Cooling water for a vacuum pump passes between a port low on its side and a quick coupling higher up. This tube joins the two compression fittings.

Origin: the mouth of the lower fitting's nut. Seen from outside, x is to the right, y up and z straight out of the fitting.
- Lower fitting: the tube enters it along -z.
- Upper fitting: nut mouth at (-2.2, 88.6, 28.0). The tube enters it in the direction (0.641, -0.423, 0.641).
- Both take quarter-inch tube (6.35 mm), gripped 15 mm deep, and need at least 5 mm of straight tube outside the nut.
- Water: 60 L/h, up to 6 bar, 15 to 25 °C. Bore at least 4 mm.
- The tube also carries the coupling while a hose is plugged in.
- 1,200 a year.

The upper fitting points down and outwards, so the tube has to climb past it and come back. Two bends do that: about 104 degrees after leaving the lower fitting, then about 136 degrees at the top. Both have a 15 mm centre-line radius, so one bending tool serves.

The sharp corner of the second bend lies 45 mm behind the upper nut. The bend uses 37.6 mm of that, which leaves 7.4 mm straight. The lower corner is 28 mm out and leaves 8.7 mm.

I choose 316L with a 0.9 mm wall. It resists the water, and it holds the coupling's own weight, but not the push of a hose being plugged in. The bore is 4.55 mm, so 60 L/h flows at about 1 m/s. At 6 bar the hoop stress is only 0.6 × 4.55/1.8 = 1.5 MPa, so handling sets the wall, not pressure.

That push runs along the upper fitting, about 90 mm from the lower nut. The tube's section modulus is 18.5 mm³ and annealed 316L yields at about 170 MPa, so the tube bends for good at 170 × 18.5/90 = 35 N. Plugging in a hose can take 100 N, and even a solid rod of this diameter would yield below 50 N. So the push has to bypass the tube. I ask the pump's designer for a steel bracket that clamps the coupling's 24 mm hexagon, whose middle is 31 mm beyond the upper nut's mouth, at (17.7, 75.5, 47.9). It sits under two of the housing's M6 screws, which become longer by its thickness. It must take at least 100 N along the coupling and give less than 0.5 mm, so that the tube stays below its 35 N. Its clamp is tightened last, to leave the tube unstrained. Without this bracket, no hose may be plugged in.

Cut length is about 168 mm, bent on a CNC bender.

CAD program (FreeCAD, mm):

```python
"""Right tube."""

import math

import FreeCAD as App
import Part
from FreeCAD import Vector

COVER_T = 10
FLAT = 84
WATER_TURN = 55
LOOP_D = 6
BEND_R = 15
WATER_Y = 12
BLOCK_T = 20
BED_H = 6.4
WATER_Z = COVER_T + BED_H - LOOP_D / 2
TUBE_D = 6.35
TUBE_WALL = 0.9
TUBE_GRIP = 15
TUBE_RUN = 28
CONNECTOR_L = 22
RIGHT_SPOUT = ((100, 118, 102), 100, -25)
RIGHT_TUBE = (-1, RIGHT_SPOUT, 45)

X_AXIS = Vector(1, 0, 0)
Y_AXIS = Vector(0, 1, 0)
Z_AXIS = Vector(0, 0, 1)

# Local x, y and z of the case face run along global y, z and x
CASE_FACE = App.Placement(X_AXIS * FLAT, App.Rotation(Vector(1, 1, 1), 120))
WATER_PORT = (
    App.Placement(Vector(), App.Rotation(Z_AXIS, WATER_TURN))
    * CASE_FACE
    * App.Placement(Vector(0, WATER_Z, 0), App.Rotation())
)


def swept(path, d, wall):
    """Tube along a centre line."""
    first = path.Edges[0]
    start = first.valueAt(first.FirstParameter)
    direction = first.tangentAt(first.FirstParameter)

    def rod(radius):
        profile = Part.Wire([Part.makeCircle(radius, start, direction)])
        return path.makePipeShell([profile], True, False)

    return rod(d / 2).cut(rod(d / 2 - wall))


def spout_place(mouth, bearing, elevation):
    turn = App.Rotation(Z_AXIS, bearing) * App.Rotation(Y_AXIS, 90 - elevation)
    return App.Placement(Vector(*mouth), turn)


def tube_place(side):
    offset = Vector(side * WATER_Y, 0, BLOCK_T + CONNECTOR_L)
    return WATER_PORT * App.Placement(offset, App.Rotation())


def tube_corners(side, spout, run):
    far = tube_place(side).inverse() * spout_place(*spout)
    return [
        Vector(0, 0, -TUBE_GRIP),
        Vector(0, 0, TUBE_RUN),
        far.multVec(Vector(0, 0, -run)),
        far.multVec(Vector(0, 0, TUBE_GRIP)),
    ]


def rounded_path(points, radius):
    """Polyline with a tangent arc at each inner corner."""
    edges = []
    last = points[0]
    for before, corner, after in zip(points, points[1:], points[2:]):
        back = (before - corner).normalize()
        ahead = (after - corner).normalize()
        half = back.getAngle(ahead) / 2
        reach = radius / math.tan(half)
        arc_start = corner + back * reach
        arc_end = corner + ahead * reach
        arc_mid = corner + (back + ahead).normalize() * (radius / math.sin(half) - radius)
        edges.append(Part.LineSegment(last, arc_start).toShape())
        edges.append(Part.Arc(arc_start, arc_mid, arc_end).toShape())
        last = arc_end
    edges.append(Part.LineSegment(last, points[-1]).toShape())
    return Part.Wire(edges)


route = RIGHT_TUBE

path = rounded_path(tube_corners(*route), BEND_R)

result = swept(path, TUBE_D, TUBE_WALL)
Part.show(result)
```
